Surplus diesel leaves a pump through this fitting and flows, almost without pressure, into an 8 mm hose. The fitting screws into a port tapped M12 × 1.5 and 13 mm deep, and seals on a copper washer, 12 × 16 mm and 1.5 mm thick, that lies on the port's face, the floor of a recess 16.5 mm wide and 0.7 mm deep, which centres it. It must hold the hose against pulling and take a push-on transit cap; 100,000 are needed a year, and it lives under the bonnet, in wet and road salt.

There is hardly any load here, so ease of turning decides. I take free-cutting steel 11SMnPb30 in 17 mm hexagon bar, which gives the spanner flats for nothing, and zinc plate it against salt.

The thread end is 12 mm long. Through the washer it reaches 10.5 mm into the port, so it can't bottom in the 13 mm thread. A relief under the shoulder lets the hexagon come down square on the washer, and the shoulder covers its full 16 mm.

The hose end is 8 mm across with a 6 mm bore, which runs straight through. Near the tip a barb, 9.2 mm across, grips the hose and gives the cap an edge to snap behind. From the hexagon's outer face the tube narrows in a cone, so the 1 mm wall doesn't start at a sharp corner. Overall the nipple stands 30 mm above the washer.

The model, in CadQuery:

```python
"""Return nipple."""

import cadquery as cq

RELIEF_L = 2.65
RELIEF = 2.2
THREAD, HEX, TUBE, BORE, LENGTH = 12, 17, 8, 6, 30
NIPPLE_THREAD_L = 12
NIPPLE_HEX_L = 6
BARB = 1.2


def thread_under(shoulder, d, length):
    """Half section of a fine thread under a shoulder, from its tip to its relief."""
    root, tip = (d - RELIEF) / 2, shoulder - length
    return [(root, tip), (d / 2, tip + RELIEF / 2), (d / 2, shoulder - RELIEF_L), (root, shoulder - RELIEF_L), (root, shoulder)]


def hex_collar(across, z0, z1):
    """Half section of a collar that leaves a chamfered hexagon."""
    return [(across / 2 - 0.2, z0), (0.6 * across, z0 + 1.2), (0.6 * across, z1 - 1.2), (across / 2 - 0.2, z1)]


r, tip = TUBE / 2, LENGTH
profile = [
    (BORE / 2, -NIPPLE_THREAD_L),
    *thread_under(0, THREAD, NIPPLE_THREAD_L),
    *hex_collar(HEX, 0, NIPPLE_HEX_L),
    (r + 2, NIPPLE_HEX_L),
    (r, NIPPLE_HEX_L + 8),
    (r, tip - 6),
    (r + BARB / 2, tip - 4.5),
    (r + BARB / 2, tip - 3),
    (r - 0.3, tip),
    (BORE / 2, tip),
]

hexagon = (
    cq.Workplane("XY")
    .transformed(rotate=(0, 0, 30), offset=(0, 0, -NIPPLE_THREAD_L))
    .polygon(6, HEX, circumscribed=True)
    .extrude(NIPPLE_THREAD_L + tip)
)

result = (
    cq.Workplane("XZ")
    .polyline(profile)
    .close()
    .revolve(360, (0, 0, 0), (0, 1, 0))
    .intersect(hexagon)
)
```
